A sprung swivel caster steadies each side of a driverless pallet truck. The shelf holds it under the body. Datum: the caster's swivel axis at the caster's mounting level, x toward the rear, y outward.

- The caster has a flange of 100 x 96 mm with four 9 mm holes at x = ±40, y = ±38, screwed from below.
- It normally pushes up with 1.1 kN. If its springs bottom out, allow 5 kN. Its wheel stands 26 mm off the swivel axis, and can swing to any side.
- Inboard, a vertical steel plate faces the shelf at y = -79, from x = -75 to 90.
- Outboard, another stands at y = 134, but only from x = 40 rearward.
- A scanner 60 mm square, centred at (-22, 121), is lifted through this level when it is fitted.
- The same piece should serve the left and the right side.
- 1200 are needed a year.

I use a flat S355 plate of 9.5 mm, laser-cut and welded between the two walls. It is tapped M8 after welding, so the caster's screws need no nuts above. The thread is 1.2 diameters long.

The long seam is the inboard one, 148 mm. If it had to carry the bottomed caster alone, with its wheel swung outward, the bending stress would be 5000 x (79 + 26)/(148 x 9.5²/6) = 236 MPa, two thirds of the steel's yield. The outboard seam then comes as a reserve.

A full rectangle would cover the scanner's way. So the outer edge stays below y = 77, about 18 mm short of the scanner, and only an arm 44 mm wide runs on to the outboard wall behind it. The plate has no bends and its holes are plain through threads, so turned over it fits the other side.

The part in CadQuery (millimetres):

```python
"""Caster shelf, drawn for the left side. x starts at the heel of the truck's forks and y at its centre line, so the caster's swivel axis is at CASTER; z = 0 is the underside."""

import cadquery as cq

T10 = 9.53
T16 = 15.88
T19 = 19.05
SIDES = (-1, 1)
LINK_Y = 188
LINK_GAP = 28
WEB_OUT = LINK_Y + LINK_GAP / 2 + T16
SIDE = 450
INSIDE = SIDE - T19
PANEL_X = -200
CASTER = (-240, 297)
CASTER_BOLTS = [(a * 40, b * 38) for a in SIDES for b in SIDES]

OUTER_CORNER = (-298, 356)
INNER_CORNER = (PANEL_X - 10, 374)

shelf = (
    cq.Workplane("XY")
    .polyline([(-304, WEB_OUT), OUTER_CORNER, INNER_CORNER, (PANEL_X, INSIDE), (-156, INSIDE), (-156, WEB_OUT)])
    .close()
    .extrude(T10)
    .edges(cq.selectors.NearestToPointSelector((*OUTER_CORNER, T10 / 2)))
    .fillet(15)
    .edges(cq.selectors.NearestToPointSelector((*INNER_CORNER, T10 / 2)))
    .fillet(10)
    .faces(">Z")
    .workplane(origin=(*CASTER, 0))
    .pushPoints(CASTER_BOLTS)
    .hole(8)
)

result = shelf
```
